The lower arm of a floor-mounted robot joins shoulder and elbow; with y to the left of the robot's middle plane and z up from the shoulder axis, it bolts to the shoulder reducer's 336 mm output at y = -37 (nine M20 on a 130 mm radius, three on 96, all standing 34 mm out of it) and holds the elbow reducer's 272 mm output at y = -188, z = 1250 (fifteen M16 on a 101 mm radius, twelve M10 on 124). A counterbalance pulls with up to 60 kN on a 40 mm pin, 195 mm behind the shoulder axis and 30 mm above it, through an eye 60 mm wide centred on y = -286. The arm bends under up to 20 kN m at work and 36 when it runs onto a shoulder stop, a 50 mm cable conduit must run from shoulder to elbow, the forearm's body swings past within 125 mm of the middle plane, and 400 are needed a year.

The arm also has its half of the hard stops. At the shoulder (A2) it meets 44 mm buffers, centred 260 mm from the axis at y = 5, which crush at 140 kN. At the elbow (A3) the forearm's stop lug, 270 to 342 mm from the axis, reaches out to y = -250; it has a 40 mm buffer on each flank, 314 mm from the axis at y = -226, which crushes at 50 kN. A gauge pin finds each joint's zero in a notch: one 245 mm from the shoulder axis at y = -47, the other 240 mm from the elbow axis, with its pin's tip at y = -194. A 10 mm dowel clocks each reducer, 150 mm below the shoulder axis and 122 mm below the elbow's.

Two offset joints, a pin and a conduit in one stiff piece call for a hollow shape, so this is a cored sand casting in ductile iron, milled at its seats. The walls are 10 mm. At the waist, 282 mm wide and about 220 mm deep, the full 20 kN m gives 25 MPa, and the 36 kN m of a run-on 46 MPa. The open lower end, where the conduit enters, still needs its own stress check, with 36 kN m and the counterbalance's 60 kN together.

The body bows outward. Where the forearm passes, its inner face lies at least 184 mm from the middle plane, 59 mm clear of the forearm's body. Two things pass closer: the elbow reducer's collar turns 2 mm from the milled head, and the gauge pin goes 7 mm over the cast skin. The stop lug goes round outside the head, and its buffers meet a horn on each flank.

At the shoulder, a lip on the hub's rim meets the buffers. It is 26 mm thick and stands 57 mm high, so 140 kN gives 94 MPa in it, and 144 MPa where a 9 mm tooling hole goes through; ductile iron bears both. The lip ends 266 mm from the axis and covers only about 60% of a buffer's face, so a crush test must still show that the buffer works when it is pressed off centre.

The shoulder flange is 40 mm thick. The M20 screws reach 34 mm into it, 1.7 diameters of thread, which is enough in ductile iron. The elbow flange is 30 mm thick and sits in an open recess, so its screws go in from outside.

A 72 mm slot takes the eye with 6 mm on each side. The pin is held on both sides of it and sees 60 kN / (2 × 1257 mm²) = 24 MPa of shear.

The model, in build123d:

```python
"""Link arm."""

import math
from functools import cache
from typing import NamedTuple
from build123d import *

SHOULDER_X, SHOULDER_Z = 350, 750
LINK_LENGTH = 1250
RANGE = {"A1": (-185, 185), "A2": (-56, 90), "A3": (-209, 65), "A4": (-350, 350), "A5": (-125, 125), "A6": (-350, 350)}
STOCK = 4  # machining stock on castings
LEAD = 0.8  # lead-in chamfers
PITCH = {3: 0.5, 4: 0.7, 5: 0.8, 6: 1, 8: 1.25, 10: 1.5, 12: 1.75, 16: 2, 20: 2.5, 24: 3}
POINT, JIG_POINT = math.tan(math.radians(20)), math.tan(math.radians(31))  # the cone of a carbide drill and of a large twist drill, per radius
DOWEL_D = 10
DOWEL_L = 20
LONG_HOLDER = 94
SHOULDER_R = 248
SHOULDER_Y = 35
LIP_ANGLES = (-150, -40)  # the stop lip on the link arm's hub
A3_BUFFER = (40, 40, 8, 12)
LINK_WALL, LINK_PARTING = 10, -258
HUB_R, HUB_END, HUB_FLANGE = 235, -250, 40
HEAD_R, HEAD_RECESS_R, HEAD_FLANGE = 181, 143, 30
LINK_SIDE = [(196, 0), (170, 300), (150, 600), (141, 860), (149, 1030), (168, 1150), (HEAD_R, LINK_LENGTH)]  # half width, height
LINK_BOW = [(-340, -326, -50), (-160, -356, -50), (20, -384, -50), (200, -408, -72), (380, -427, -152), (560, -436, -190), (740, -431, -198), (920, -414, -202),
            (1100, -380, -200), (1280, -328, -196), (1460, -280, -194)]  # height, outer face, inner face
LINK_CROWN = 30
LINK_BOSSES = [(x, z, y) for x in (-98, 98) for z, y in ((510, -440), (660, -440))] + [(x, z, y) for x in (-55, 55) for z, y in ((215, -420), (1010, -410))]
CRANK_X, CRANK_Z, CRANK_R = -195, 30, 56  # the balancer's pin
EAR_Y, SLOT_W = -372, 72
HEAD_CLAMP_Z = 1085
HEAD_LUGS = [(90, 36, 10, 24, 8, 30), (162, 26, 20, 7, 40, 8)]  # on the rim: angle, half width at foot and top, height, and length out and in from the parting line
HORN_Y, HORN_OUTLINE = -205, [(334, 66, 4), (336, 0, 4), (262, 0, 4)]
A2_PAD_R, A3_PAD_Y, NOTCH_PAD = 245, -196, 22  # the notches stand on milled pads, so the gauge pins pass 7 mm or more over the cast skin
ELBOW_Y = -140
LUG_ANGLE = 18
LUG_W = 44
LUG_Y = -226
A3_GAUGE_R = 240
A3_GAUGE_ANGLE = -65
PIN_D = 40


class Holes(NamedTuple):
    """Holes that go in against the plane's normal. kind: drill, notch, flat, ream, bore or tap; depth is the full diameter's, or the thread's."""
    plane: Plane
    spots: list
    d: float
    depth: float
    kind: str = "drill"
    pitch: float = 0
    drilled: float = 0  # a tapped hole's drilled depth, where it goes on
    reach: float = 0  # how high other metal stands beside it
    above: float = 0  # cast skin over the plane

    @property
    def lead(self):
        return self.pitch or PITCH[self.d]

    @property
    def core_d(self):
        return round(self.d - self.lead, 1)

    @property
    def core_depth(self):
        return self.drilled or self.depth + 3 * self.lead


class Seat(NamedTuple):
    """A milled face, bore or pocket: size is a diameter or (width, height, corner radius). Metal stands above the plane and, with rim, only so far in from the outline."""
    plane: Plane
    size: object
    depth: float = 0
    above: float = 0
    rim: float = 0
    lead: float = 0
    island: float = 0
    reach: float = 0


class Reducer(NamedTuple):
    """A cycloidal reducer on its mounting face, output upward: pilot and flange radius, depth behind the face, and heights of flange, collar and output."""
    pilot: float
    flange: float
    back: float
    thick: float
    collar: float
    out: float
    bolt_r: float
    bolts: int
    bolt_d: float
    crank_r: float = 0


MAIN = Reducer(190, 235, 70, 62, 62, 72, 215, 24, 16, 100)
ELBOW = Reducer(158, 185, 78, 28, 42, 48, 172, 24, 12, 80)


def facing(way, x=0, y=0, z=0):
    """The plane through a point that looks along an axis, such as "-y"."""
    normal = [(way[1] == axis) * (1 if way[0] == "+" else -1) for axis in "xyz"]
    return Plane((x, y, z), x_dir=(0, 1, 0) if way[1] == "x" else (1, 0, 0), z_dir=normal)


def polar(r, angle, across=0):
    c, s = math.cos(math.radians(angle)), math.sin(math.radians(angle))
    return r * c - across * s, r * s + across * c


def radial(plane, r, angle, height):
    """The plane that touches a cylinder about the given plane's normal."""
    out = plane.from_local_coords((*polar(1, angle), 0)) - plane.origin
    return Plane(plane.from_local_coords((*polar(r, angle), height)), x_dir=plane.z_dir, z_dir=out)


def beside(plane, u, v, turn=0):
    return Plane(plane.location * Pos(u, v) * Rot(0, 0, turn))


def outline(corners):
    """A face from corners (u, v), each with its radius if it is round."""
    with BuildSketch() as sketch:
        add(Face(Wire.make_polygon([corner[:2] for corner in corners])))
        for corner in corners:
            if len(corner) > 2:
                fillet(sketch.vertices().sort_by_distance((*corner[:2], 0))[0], corner[2])
    return sketch.face()


def figure(size, grow=0):
    """A circle, or a rectangle (width, height, corner radius)."""
    with BuildSketch() as sketch:
        if not isinstance(size, tuple):
            Circle(size / 2 + grow)
        elif size[1] == 2 * size[2]:
            SlotOverall(size[0] + 2 * grow, size[1] + 2 * grow)
        else:
            RectangleRounded(size[0] + 2 * grow, size[1] + 2 * grow, size[2] + grow)
    return sketch.face()


def prism(shape, low, high, plane=Plane.XY, mode=Mode.ADD):
    """Extrudes a face, or a figure's size, between two heights over the plane."""
    face = shape if isinstance(shape, Face) else figure(shape)
    return extrude(plane.offset(low) * face, amount=high - low, dir=plane.z_dir, mode=mode)


def drafted(size, root, tip, plane=Plane.XY, mode=Mode.ADD, draft=2):
    """A boss or pocket that has its size at the tip and grows toward its root."""
    grow = abs(tip - root) * math.tan(math.radians(draft))
    return loft([plane.offset(root) * figure(size, grow), plane.offset(tip) * figure(size)], ruled=True, mode=mode)


def turned(profile, plane=Plane.XY, mode=Mode.ADD, arc=360):
    """Revolves corners (r, z) about the plane's normal."""
    return revolve(plane * (Plane.XZ * outline(profile)), Axis(plane.origin, plane.z_dir), arc, mode=mode)


def band(r0, r1, z0, z1):
    return [(r0, z0), (r1, z0), (r1, z1), (r0, z1)]


def blend(builder, radius):
    """Fillets the seam that the last feature made."""
    fillet(builder.edges(Select.NEW), radius)


def machine(*features):
    """Cuts seats and holes from the part that is being built."""
    cuts = []
    for f in features:
        if isinstance(f, Holes):
            r = f.d / 2
            profile = [(0, f.above + 1), (r, f.above + 1), (r, -f.depth)]
            if f.kind == "tap":
                profile += [(f.core_d / 2, -f.depth), (f.core_d / 2, -f.core_depth)]
            elif f.kind == "ream":
                profile += [(r - 0.15, -f.depth), (r - 0.15, -f.depth - (1 if f.d <= 25 else 0.5))]
            profile.append((0, profile[-1][1] - (f.kind not in ("flat", "bore")) * profile[-1][0] * (POINT if f.d <= 25 and f.kind != "notch" else JIG_POINT)))
            hole = turned(profile, mode=Mode.PRIVATE)
            cuts += [f.plane * Pos(*spot) * hole for spot in f.spots]
        elif isinstance(f.size, tuple):
            cuts.append(prism(f.size, -f.depth, f.above + 1, f.plane, Mode.PRIVATE))
        else:
            r, top = f.size / 2, f.above + 1
            mouth = [(r, -f.lead), (r + f.lead, 0), (r + f.lead, top)] if f.lead else [(r, top)]
            cuts.append(turned([(f.island / 2, top), (f.island / 2, -f.depth), (r, -f.depth), *mouth], f.plane, Mode.PRIVATE))
    if cuts:
        add(cuts, mode=Mode.SUBTRACT)


def faced(plane, size, hole=0, stock=STOCK, reach=0):
    """A cast face that is milled, round an opening of diameter hole."""
    return Seat(plane, size, above=stock, rim=(size - hole) / 2 if hole else 0, reach=reach)


def gauge_notch(plane, d=8):
    """The cone of a drill's point."""
    return Holes(plane, [(0, 0)], d, 0.4, "notch")


def dowel_hole(plane, spot, depth=DOWEL_L / 2 + 2):
    return Holes(plane, [spot], DOWEL_D, depth, "ream")


def post_bolts(r, angles):
    """Screws in three groups, one for each post of a reducer's carrier."""
    return [polar(r, post + angle) for post in POSTS for angle in angles]


POSTS = (90, 210, 330)
CENTRE = [(0, 0)]
MAIN_OUT_BOLTS = post_bolts(130, (-14, 0, 14)) + post_bolts(96, (0,))
ELBOW_BIG_BOLTS, ELBOW_SMALL_BOLTS = post_bolts(101, (-32, -16, 0, 16, 32)), post_bolts(124, (-24, -8, 8, 24))
MAIN_DOWEL = (0, -150)
ELBOW_DOWEL = (0, -122)
CLAMP_BOLTS = [(-42, 0), (42, 0)]
A2_OUT_Y, A3_OUT_Y = SHOULDER_Y - MAIN.out, ELBOW_Y - ELBOW.out


def output_d(reducer):
    return 2 * (reducer.pilot - 22)


def flipped(spots):
    """A hole pattern as the mating face sees it."""
    return [(u, -v) for u, v in spots]


A2_CASE = facing("-y", SHOULDER_X, SHOULDER_Y, SHOULDER_Z)
A2_GAUGE_ANGLE, A2_GAUGE_R = 68, SHOULDER_R + 4
A2_GAUGE = radial(A2_CASE, A2_GAUGE_R, A2_GAUGE_ANGLE, -12)


def pin_seat(plane, length):
    return [Holes(plane, CENTRE, PIN_D, length + 1, "ream"), Holes(plane.offset(-length - 1), CENTRE, 24, 36, "tap", drilled=41)]


HUB_FACE, HUB_SEAT = facing("+y", y=A2_OUT_Y + 6), facing("+y", y=A2_OUT_Y)
HEAD_FACE, HEAD_SEAT = facing("+y", 0, A3_OUT_Y + 4, LINK_LENGTH), facing("+y", 0, A3_OUT_Y, LINK_LENGTH)
HEAD_FLOOR = facing("-y", 0, A3_OUT_Y - HEAD_FLANGE, LINK_LENGTH)
HEAD_CLAMP_SEAT = beside(HEAD_FLOOR, 0, HEAD_CLAMP_Z - LINK_LENGTH)
CRANK_SEAT, CRANK_PIN_L = facing("-y", CRANK_X, EAR_Y + 22, CRANK_Z), 130
LINK_TOOLING = [Holes(facing("-y", x, y, z), CENTRE, 10, 12, "tap", drilled=34) for x, z, y in LINK_BOSSES]
LINK_VENTS = [Holes(facing("+y", y=-194), [(x, -z) for x, z, _ in LINK_BOSSES if z > 600], 8.5, 26),  # in line with four bosses
              Holes(facing("+y", y=22), [polar(254, angle) for angle in (50, 130)], 9, 96)]  # tooling holes
A2_PAD = radial(Plane.XZ, A2_PAD_R, A2_GAUGE_ANGLE, LONG_HOLDER - A2_GAUGE.origin.Y)
A3_PAD = beside(facing("+y", 0, A3_PAD_Y, LINK_LENGTH), *polar(A3_GAUGE_R, -A3_GAUGE_ANGLE))
LINK_CUTS = [
    faced(HUB_FACE, 2 * HUB_R + 4, 130, reach=52), Seat(HUB_FACE, output_d(MAIN), 6, rim=102, lead=LEAD),
    Holes(HUB_SEAT, flipped(MAIN_OUT_BOLTS), 20, HUB_FLANGE + 6, "tap"), dowel_hole(HUB_SEAT, flipped([MAIN_DOWEL])[0]),
    faced(HEAD_FACE, 2 * HEAD_R - 28), Seat(HEAD_FACE, output_d(ELBOW), 4, lead=LEAD), dowel_hole(HEAD_SEAT, flipped([ELBOW_DOWEL])[0]),
    Holes(HEAD_SEAT, flipped(ELBOW_BIG_BOLTS), 17.5, HEAD_FLANGE + 5), Holes(HEAD_SEAT, flipped(ELBOW_SMALL_BOLTS), 11, HEAD_FLANGE + 5),
    faced(HEAD_FLOOR, 2 * HEAD_RECESS_R - 12, 140, reach=160), faced(beside(HEAD_CLAMP_SEAT, 0, 12), (128, 84, 40), reach=160),
    Holes(facing("+y", 0, -196, HEAD_CLAMP_Z), CLAMP_BOLTS, 8, 30, "tap", reach=14), faced(CRANK_SEAT, 50, stock=38),
    Seat(beside(facing("+y", y=A2_PAD.origin.Y + NOTCH_PAD / 2 + 2), *polar(A2_PAD_R + 12, -A2_GAUGE_ANGLE), -A2_GAUGE_ANGLE), (24, 56, 11), NOTCH_PAD + 4, rim=8, reach=10),
    faced(A3_PAD, NOTCH_PAD + 18),
]
LINK_JIG = [*pin_seat(CRANK_SEAT, CRANK_PIN_L), gauge_notch(A2_PAD), gauge_notch(A3_PAD)]


def link_side(inset, lug):
    """The link arm's outline seen along its axes; the lug takes the counterbalance's pin."""
    with BuildSketch() as side:
        with BuildLine():
            points = [(w - inset, z) for w, z in LINK_SIDE]
            for sign, (w, z) in ((1, points[-1]), (-1, points[0])):
                Spline([(sign * u, v) for u, v in points], tangents=[(0, 1), (0, 1)])
                ThreePointArc((w, z), (0, z + sign * w), (-w, z))
        make_face()
        if lug:
            r, centre = CRANK_R - inset, Vector(CRANK_X, CRANK_Z)
            with BuildLine():
                nose = [centre + polar(r, angle) for angle in (155, 200, 245)]
                ThreePointArc(*nose)
                Polyline(nose[0], centre + polar(r, 155, -260), centre + polar(r, 245, 100), nose[2])
            make_face()
            for spot, radius in (((-190, 190), 200), ((-198, -30), 40)):
                fillet(side.vertices().sort_by_distance((*spot, 0))[0], radius + inset)
    return side.face()


def link_bow(inset):
    """Sections between the crowned outer face and the flat inner face."""
    sections = []
    for z, outer, inner in LINK_BOW:
        a, b, edge = outer + inset, inner - inset, 270
        with BuildSketch(Plane.XY.offset(z)) as section:
            with BuildLine():
                ThreePointArc((-edge, a + LINK_CROWN), (0, a), (edge, a + LINK_CROWN))
                Polyline((edge, a + LINK_CROWN), (edge, b), (-edge, b), (-edge, a + LINK_CROWN))
            make_face()
        sections.append(section.sketch.face())
    return sections


def link_body(wall):
    """The link arm's skin, or with a wall the room inside it."""
    with BuildPart() as body:
        loft([Plane.XZ.offset(-y) * link_side(wall + inset, lug=not wall) for y, inset in ((-20, 5), (LINK_PARTING, 0), (-460, 5))], ruled=True)
        loft(link_bow(wall), mode=Mode.INTERSECT)
        for y, radius in ((-440, 26), (-185, 18)):
            skin = body.faces().sort_by_distance((0, y, 650))[0]
            fillet(skin.edges(), radius - wall)
    return body.part


@cache
def link_room():
    with BuildPart() as room:
        add(link_body(LINK_WALL))
        prism(outline(band(-300, 300, -500, A2_OUT_Y - HUB_FLANGE - 12)), -200, HEAD_CLAMP_Z - 18, mode=Mode.INTERSECT)
    return room.part


def head_recess(grow):
    with BuildSketch() as recess:
        Circle(HEAD_RECESS_R + grow)
        with Locations((0, -130)):
            RectangleRounded(140 + 2 * grow, 140 + 2 * grow, 40 + grow)
        fillet(recess.vertices().filter_by_position(Axis.Y, -140, -100), 50 - grow)
    return recess.face()


def stop_horn(side):
    """Its outline on the parting line. The stop face lies square to the buffer, a degree past A3's range."""
    angle, across = LUG_ANGLE - RANGE["A3"][1] - 1, (LUG_Y - LINK_PARTING) * math.tan(math.radians(2)) - LUG_W / 2 - A3_BUFFER[1]
    corners = [(*polar(r, angle, across - back), radius) for r, back, radius in HORN_OUTLINE]
    return outline([(side * x, LINK_LENGTH + z, radius) for x, z, radius in corners[::side]])


@cache
def link_arm_casting():
    with BuildPart() as link:
        add(link_body(0))
        with BuildPart(mode=Mode.SUBTRACT):  # the mouth for the conduit
            prism(outline([(-460, 177), (HUB_END, -55, 60), (HUB_END, -300), (-460, -300)]), -300, 300, Plane.YZ)
            prism(outline([(-300, -34), (-150, -34, 50), (-90, 56, 80), (60, 88, 200), (300, 20), (300, -300), (-300, -300)]), 0, 500, Plane.XZ, Mode.INTERSECT)
        face = HUB_FACE.origin.Y + STOCK
        turned([(0, face), (HUB_R, face), (HUB_R - 2, -100, 80), (186, -205), (0, -205)], beside(facing("+y"), 0, 0, 90))
        turned([(225, -85), (266, -60), (266, 22), (240, 22), (240, face - 8), (225, face - 8)], beside(facing("+y"), 0, 0, -LIP_ANGLES[1]), arc=LIP_ANGLES[1] - LIP_ANGLES[0])
        drafted(2 * HEAD_R - 36, -24, STOCK, HEAD_FACE)
        for angle, foot, top, height, outward, inward in HEAD_LUGS:
            lug = outline([(HEAD_R - 10, -foot), (HEAD_R + height, -top, 6), (HEAD_R + height, top, 6), (HEAD_R - 10, foot)])
            for length in (outward, -inward):
                extrude(beside(facing("-y", 0, LINK_PARTING, LINK_LENGTH), 0, 0, angle) * lug, length, taper=3)
        for x, z, y in LINK_BOSSES:
            drafted(30, -18, 0, facing("-y", x, y, z), draft=15)
            blend(link, 4)
        for length in (8, LINK_PARTING - HORN_Y):
            extrude([facing("-y", y=LINK_PARTING) * stop_horn(side) for side in (1, -1)], length, taper=2)
        drafted((NOTCH_PAD, NOTCH_PAD, 3), HUB_R - A2_PAD_R - 4, STOCK, A2_PAD)
        drafted(NOTCH_PAD, -9, STOCK, A3_PAD, draft=10)
        add(link_room(), mode=Mode.SUBTRACT)
        floor = A2_OUT_Y - HUB_FLANGE
        turned([(0, face + 1), (70, face + 1), (70, floor), (160, floor, 8), (174, floor + 20, 8), (212, floor + 20, 14), (217, -96, 30), (168, -207), (0, -207)], facing("+y"), Mode.SUBTRACT)
        turned([(0, -186), (34, -186, 20), (34, 30, 3), (0, 30)], CRANK_SEAT)
        prism(outline([(-300, -300), (-10, -300), (-10, 54), (-130, 54), (-130, 150, 20), (-300, 150)]), -HUB_END, SLOT_W - HUB_END, Plane.XZ, Mode.SUBTRACT)
        loft([HEAD_FLOOR.offset(STOCK) * head_recess(0), HEAD_FLOOR.offset(200) * head_recess(8)], ruled=True, mode=Mode.SUBTRACT)
        drafted(152, STOCK + 1, -8, HEAD_FLOOR, Mode.SUBTRACT, 15)
    return link.part


with BuildPart() as link:
    add(link_arm_casting())
    machine(*LINK_TOOLING, *LINK_VENTS, *LINK_CUTS, *LINK_JIG)

result = link.part
```
